A safety scanner looks out of a level slot across the front of our cargo robot. This part closes the slot from below and holds the top edge of the lower front cover, which weighs about 1 kg.

Datum: centreline, inner face of the front cover, at the top of the two steel shelves that you rest on. Distances run rearward.

- Scan plane: 16 mm up; keep 10 mm clear of it.
- Scanner: 100 mm in diameter, axis at 79.5 mm, passes down through your part and is already mounted.
- Shelves: 10 mm thick, front edges at 19.5 mm as far as 196 mm each side, then slanting back behind the cover.
- Shelf holes for M5 from below: at 59.5 mm, 125 mm each side; at 204.5 mm, 295 mm each side.
- Cover: flat over 380 mm, then back at 36° to sides 344 mm out, where the corners are rounded to 68 mm inside. It leans inward by 4° below the slot. M6 screws 163 mm each side, 24 mm down.
- Two frame walls, outer faces 82 mm each side, begin at 149.5 mm. A cross wall stands at 251.5 mm.

The part goes in from the front. 500 a year.

The scanner is in place first, so the sheet can't have a closed hole for it. A 108 mm wide cut-out with a round front end runs back into a 178 mm wide notch for the frame walls. The whole is open to the rear, and slides in round scanner and walls.

It is 2 mm DC01, laser cut, bent and powder coated black. Its edge follows the cover about 6 mm inside it, so the two don't touch where the welded frame is slightly out.

Lying on the shelves, its top is 14 mm below the scan plane. The clinched M5 nuts stand 2 mm higher and still keep 12 mm. The screws, M5 x 16 through 10 mm of shelf, end another 2 mm up and keep just the 10 mm, so they must not be longer. The nuts are needed because the screws come from below and nobody can reach the top with a spanner.

Two tongues, 32 mm wide, are bent down by 94° to lie flat against the leaning cover. Each carries a clinched M6 nut, so this edge of the cover is screwed on and released from outside.

The model, in CadQuery:

```python
"""Slot floor. The front faces -y, left is +x and z points up; the brief's datum lies at y = -479.5, z = 180."""

import math
import cadquery as cq

LEFT = (1, 0, 0)
SIDES = (1, -1)  # left, right
CLINCH_HOLE = {3: 4.2, 4: 5.4, 5: 6.4, 6: 8.7}


def sin(angle):
    return math.sin(math.radians(angle))


def cos(angle):
    return math.cos(math.radians(angle))


def tan(angle):
    return math.tan(math.radians(angle))


def pair(half):
    return -half, half


HALF_L = 481.5
HALF_W = 346
SKIN_T = 2
FRONT_FLAT = 190
FRONT_ANGLE = 36
CORNER_R = 70
FRONT_CUT = (HALF_W - FRONT_FLAT) * tan(FRONT_ANGLE)
LOWER_LEAN = 4
SLOT_Z0 = 183
INSIDE_L = HALF_L - SKIN_T
FRONT_SCREW_X = 163
LOWER_SCREW_Z = 156
LOWER_FACE = cq.Plane((0, -HALF_L, SLOT_Z0), LEFT, (0, -cos(LOWER_LEAN), -sin(LOWER_LEAN)))
LOWER_SCREWS = [(x, LOWER_SCREW_Z - SLOT_Z0) for x in pair(FRONT_SCREW_X)]
FRAME_T = 4
HEAVY_T = 10
TUNNEL = 78
NOSE_Y = -460
WING_Y = 224
WALL_X = TUNNEL + FRAME_T
CASTER_H = 170
LINER_T = 2
FLOOR_Z = CASTER_H + HEAVY_T
LINER_BACK = -330
LINER_SPOTS = [(125, 420), (295, 275)]
LINER_SCREWS = [(s * x, -y) for s in SIDES for x, y in LINER_SPOTS]
SCANNER_Y = -400

# The floor's outline: it follows the front cover, and is notched for walls and scanner.
gap = SKIN_T + 2 * LINER_T + 2
back, notch = -WING_Y - FRAME_T - 2 * LINER_T - 2, WALL_X + 7
half = [
    (FRONT_FLAT - gap * tan(FRONT_ANGLE / 2), gap - HALF_L),
    (HALF_W - gap, FRONT_CUT - HALF_L + gap * tan((90 - FRONT_ANGLE) / 2)),
    (HALF_W - gap, back),
]
floor = (
    cq.Workplane("XY", origin=(0, 0, FLOOR_Z))
    .polyline(half + [(-x, y) for x, y in reversed(half)])
    .close()
    .extrude(LINER_T)
)
floor = floor.edges("|Z and (not (<Y or >Y))").fillet(CORNER_R - 8)
floor = floor.edges("|Z and <Y").fillet(5)
floor = floor.edges("|Z and >Y").fillet(2)

wall_notch = (
    cq.Workplane("XY", origin=(0, LINER_BACK + 94, FLOOR_Z))
    .rect(2 * notch, 200)
    .extrude(LINER_T)
    .edges("|Z")
    .fillet(4)
)
scanner_notch = (
    cq.Workplane("XY", origin=(0, SCANNER_Y + 50, FLOOR_Z))
    .slot2D(208, 108, 90)
    .extrude(LINER_T)
)
floor = floor.cut(wall_notch).cut(scanner_notch)

# Bent front tabs
top, foot = FLOOR_Z + LINER_T, LOWER_SCREW_Z - 14
skin_y = [(SLOT_Z0 - z) * tan(LOWER_LEAN) - INSIDE_L for z in (top, foot)]
inner_y = skin_y[0] + LINER_T * tan(45 + LOWER_LEAN / 2)
tab = (
    cq.Workplane("YZ")
    .polyline([
        (NOSE_Y, top),
        (skin_y[0], top),
        (skin_y[1], foot),
        (skin_y[1] + LINER_T * cos(LOWER_LEAN), foot + LINER_T * sin(LOWER_LEAN)),
        (inner_y, FLOOR_Z),
        (NOSE_Y, FLOOR_Z),
    ])
    .close()
    .extrude(16, both=True)
)
tab = tab.edges(cq.selectors.NearestToPointSelector((0, skin_y[0], top))).fillet(2 * LINER_T)
tab = tab.edges(cq.selectors.NearestToPointSelector((0, inner_y, FLOOR_Z))).fillet(LINER_T)
for x in pair(FRONT_SCREW_X):
    floor = floor.union(tab.translate((x, 0, 0)))

# Clinch holes
floor = floor.cut(
    cq.Workplane(LOWER_FACE).pushPoints(LOWER_SCREWS).circle(CLINCH_HOLE[6] / 2).extrude(-5)
)
floor = floor.cut(
    cq.Workplane("XY", origin=(0, 0, CASTER_H))
    .pushPoints(LINER_SCREWS)
    .circle(CLINCH_HOLE[5] / 2)
    .extrude(HEAVY_T + 3)
)

result = floor
```
